- Guides chips from a conveyor's discharge down into a bin.
- Datum: the underside of the conveyor's level head, 230 mm wide, and the inner face of the back plate that hangs from its end.
- Chips drop off a lip 135 mm in front of the back plate. It is 216 mm wide and turned down to 11 mm below the datum; in the 4 mm left between it and each 3 mm side wall, the floor ends 164 mm in front of the plate. Drips fall there too.
- The back plate is 3 mm steel. It hangs 82 mm down, and its edges taper from 115 to 99 mm from the centre line over its last 74 mm. This part is fixed to it, and both come off together.
- The bin's rim stands 55 mm below the datum. At the front it must pass freely underneath; towards the back the sides must reach inside the bin.
- Short, wet steel chips; no other load. 300 a year.

The back is already there, so I need a front and two sides, all from one 2 mm S235 blank: a low front with both cheeks folded back from it.

The front's outer face stands 170 mm from the back plate, 35 mm ahead of the lip and 6 mm ahead of the floor's ends beside it, so drips land inside. It is only 16 mm deep, which leaves 39 mm over the bin's rim. After a short level land the cheeks' lower edge slopes down to 76 mm at the back. There they hang about 75 mm below the head, some 20 mm inside the bin.

The cheeks lean in by 12° to follow the back plate's tapered edges, where they are welded. At the top they are about 229 mm apart outside, so the mouth takes the trough's whole width and no ledge collects chips. The top edge stays 0.5 mm below the trough, so the unit, once lifted past the lip, slides forward into place.

The part in build123d (millimetres):

```python
"""Chute. A low front with two cheeks folded back from it: an open mouth of the trough's whole width, whose back stands in the chip bin.
Y runs from the front's outer face to the back plate at 170; Z points up, from 0.5 below the head's underside."""

from math import atan2, cos, degrees, radians, sin
from build123d import *

WIDTH = 230
SHEET = 2
HALF = WIDTH / 2
CHUTE_ANGLE, CHUTE_BACK = 78, 76  # its cheeks' angle from the level, and their height along that slope at the back plate
CHUTE_DEPTH, CHUTE_FRONT, CHUTE_LAND, CHUTE_GAP = 170, 16, 14, 0.5


def step(point, heading, length):
    return (point[0] + length * cos(radians(heading)), point[1] + length * sin(radians(heading)))


def headings(points):
    return [degrees(atan2(b[1] - a[1], b[0] - a[0])) for a, b in zip(points, points[1:])]


def turned(before, after):
    return (after - before + 180) % 360 - 180


def beside(points, radii, gap):
    """The line with rounded corners that runs gap to the left of the given one."""
    ways = headings(points)
    turns = [0, *(turned(a, b) for a, b in zip(ways, ways[1:])), 0]
    moved = [step(p, way + 90 + turn / 2, gap / cos(radians(turn / 2))) for p, way, turn in zip(points, [ways[0], *ways], turns)]
    return moved, [r - gap if turn > 0 else r + gap for r, turn in zip(radii, turns[1:])]


def strip(plane, points, radii, near, far):
    """Section of bent metal whose faces lie near and far to the left of a line with rounded corners."""
    (a, a_radii), (b, b_radii) = beside(points, radii, near), beside(points, radii, far)
    with BuildSketch(plane) as section:
        with BuildLine():
            FilletPolyline(a, radius=a_radii)
            FilletPolyline(b, radius=b_radii)
            Line(a[0], b[0])
            Line(a[-1], b[-1])
        make_face()
    return section.sketch


def both_sides(edge):
    """A symmetric outline from its right-hand edge."""
    return [*edge, *((-x, y) for x, y in edge[::-1])]


slope, top = Vector(1, 0, 0).rotate(Axis.Y, -CHUTE_ANGLE), (HALF - CHUTE_GAP - 2 * SHEET, 0)
fold = Plane(top, x_dir=(0, 1, 0), z_dir=slope)
with BuildPart() as cheek:
    extrude(strip(fold, [(0, SHEET), (0, -2 * SHEET), (CHUTE_DEPTH, -2 * SHEET)], [2 * SHEET], 0, SHEET), CHUTE_BACK, dir=-slope)
    with BuildSketch(Plane(top, x_dir=(0, 1, 0), z_dir=fold.y_dir)):
        Polygon((0, CHUTE_FRONT), (CHUTE_LAND, CHUTE_FRONT), (CHUTE_DEPTH, CHUTE_BACK), (0, CHUTE_BACK), align=None)
    extrude(amount=2 * SHEET, both=True, mode=Mode.SUBTRACT)
with BuildPart() as part:
    with BuildSketch(Plane.XZ):
        Polygon(*both_sides([step(top, CHUTE_ANGLE, -CHUTE_FRONT), top]), align=None)
    extrude(amount=SHEET, dir=(0, 1, 0))
    add(cheek.part)
    mirror(cheek.part, about=Plane.YZ)
    split(bisect_by=Plane.XY, keep=Keep.BOTTOM)

result = part.part
```
